In a robot's shoulder gearbox, one short shaft takes 1.2 N m from a gear wheel to a crank and shows its angle to a sensor. Along its axis from the gearbox's inner face, outward positive, it runs in 8 x 16 x 5 mm ball bearings at 1 to 6 and 11 to 16 mm, and carries the wheel (9 mm bore, 4 mm wide) from 6.5 mm; the crank's 8 mm bore covers −0.5 to −9.9 mm, with M4 set screws at −4 mm, 90° apart, and a rod pulls on it there with 50 N. A 6 x 2.5 mm round magnet must face a circuit board at 18 mm, and another shaft ends at −12 mm on the same axis. Dry indoor use; 1,000 a year.

All the working surfaces share one axis, so the shaft is turned, with two flats milled afterwards. Stainless 303 cuts freely and needs no plating that would upset the fits.

Each fit has its own diameter. The crank's end is 7.97 mm and slides on by hand. The bearing journals are 8.005 mm. The wheel's seat is 9.03 mm, a 0.03 mm press against a 10.4 mm collar that squares the wheel. Even at 100 MPa and a friction of 0.1, that seat holds 100 x π x 9² x 4 x 0.1 / 2 = 5 N m.

Two flats at right angles, 3.4 mm from the axis, meet the set screws, so the crank cannot creep round. The rod's pull acts about 7.5 mm from the nearer bearing's middle: 50 x 7.5 / 50 mm³ gives only 7.5 MPa.

The outer end is bored for the magnet and stops at 15.6 mm, 2.4 mm short of the board. The inner end stops at −9.8 mm, clear of the other shaft.

The model, in build123d:

```python
"""Crank shaft."""

from math import radians, tan
from build123d import *

LEAD_IN = 0.3
PITCH = {1.6: 0.35, 2: 0.4, 2.5: 0.45, 3: 0.5, 4: 0.7}
PRESS = 0.03
SLIP = 0.03
K5 = 0.005
UP = (0, 0, 1)
DOWN = (0, 0, -1)
WHEEL_BORE = 9
WHEEL_Z = 6.5
WHEEL_COLLAR = 10.4
MAGNET_D, MAGNET_T = 6, 2.5
CASE_SEAM = 11
SHAFT_D = 8
SEAT_W = 5
SEAT_LIP = 1
SHAFT_END = 15.6
CRANK_SHAFT_TIP = -9.8
SHAFT_FLAT = 3.4
SHAFT_FLOAT = 0.1


def outline(corners):
    """A sketch through corners (x, y) or (x, y, fillet radius), anticlockwise."""
    with BuildSketch() as sketch:
        Polygon(*[c[:2] for c in corners], align=None)
        for x, y, radius in (c for c in corners if len(c) == 3):
            fillet(sketch.vertices().sort_by_distance((x, y, 0))[0], radius)
    return sketch.sketch


def oblong(x0, x1, y0, y1, radius=0):
    return outline([(x, y, radius) if radius else (x, y) for x, y in ((x0, y0), (x1, y0), (x1, y1), (x0, y1))])


def rise(sketch, z0, z1, mode=Mode.ADD):
    """Extrudes a plan (x, y) from z0 to z1."""
    extrude(Plane.XY.offset(z0) * sketch, z1 - z0, dir=UP, mode=mode)


def spin(profile):
    """Revolves a half section (r, z) about Z."""
    revolve(Plane.XZ * outline(profile), Axis.Z)


def hole(spots, way, d, depth, end="through", kind="drill", mouth=0, counterbore=None):
    """Holes from spots along way. end: through, point (the drill's) or flat. kind: drill, fit (H7) or tap (d is the thread, depth its length)."""
    mouth = mouth or (d + 2 * LEAD_IN if kind == "fit" else 0)
    section = [(0, 0), (mouth / 2, 0), (d / 2, (mouth - d) / 2)] if mouth else [(0, 0), (d / 2, 0)]
    if counterbore:
        section = [(0, 0), (counterbore[0] / 2, 0), (counterbore[0] / 2, counterbore[1]), (d / 2, counterbore[1])]
    section.append((d / 2, depth))
    if end == "point":
        core, run_out = {"drill": (d, 0), "fit": (d - 0.2, 0.6), "tap": (d - PITCH.get(d, 0), 2 * PITCH.get(d, 0))}[kind]
        section += [(core / 2, depth), (core / 2, depth + run_out)] if run_out else []
        section.append((0, depth + run_out + core / 2 / tan(radians(70))))
    else:
        section.append((0, depth))
    cutter = Solid.revolve(Face(Wire.make_polygon([(r, 0, z) for r, z in section])), 360, Axis.Z)
    add([Plane(spot, z_dir=way) * cutter for spot in spots], mode=Mode.SUBTRACT)


def ring_section(bore, outside, z0, z1, chamfer_size=LEAD_IN):
    a, b, c = bore / 2, outside / 2, chamfer_size
    return [(a + c, z0), (b - c, z0), (b, z0 + c), (b, z1 - c), (b - c, z1), (a + c, z1), (a, z1 - c), (a, z0 + c)]


SLIDE_R, BEARING_R = (SHAFT_D - SLIP) / 2, (SHAFT_D + K5) / 2


def shaft_section(tip):
    """The end for the crank, a journal, the collar that the wheel is pressed against, the wheel's seat and the other journal."""
    inner, outer = SEAT_LIP + SEAT_W, CASE_SEAM - SHAFT_FLOAT
    return [(0, tip), (SLIDE_R - LEAD_IN, tip), (SLIDE_R, tip + LEAD_IN), (SLIDE_R, 0), (BEARING_R, SEAT_LIP / 2), (BEARING_R, inner), (WHEEL_COLLAR / 2, inner), (WHEEL_COLLAR / 2, WHEEL_Z),
            ((WHEEL_BORE + PRESS) / 2, WHEEL_Z), *ring_section(0, WHEEL_BORE + PRESS, WHEEL_Z, outer, 0.2)[3:5], (BEARING_R, outer), (BEARING_R, SHAFT_END - LEAD_IN), (BEARING_R - LEAD_IN, SHAFT_END), (0, SHAFT_END)]


tip = CRANK_SHAFT_TIP

with BuildPart() as shaft:
    spin(shaft_section(tip))
    rise(oblong(SHAFT_FLAT, SHAFT_D, -SHAFT_D, SHAFT_D), tip, -1, Mode.SUBTRACT)
    rise(oblong(-SHAFT_D, SHAFT_D, -SHAFT_D, -SHAFT_FLAT), tip, -1, Mode.SUBTRACT)
    hole([(0, 0, SHAFT_END)], DOWN, MAGNET_D + 0.1, MAGNET_T, "flat")

result = shaft.part
```
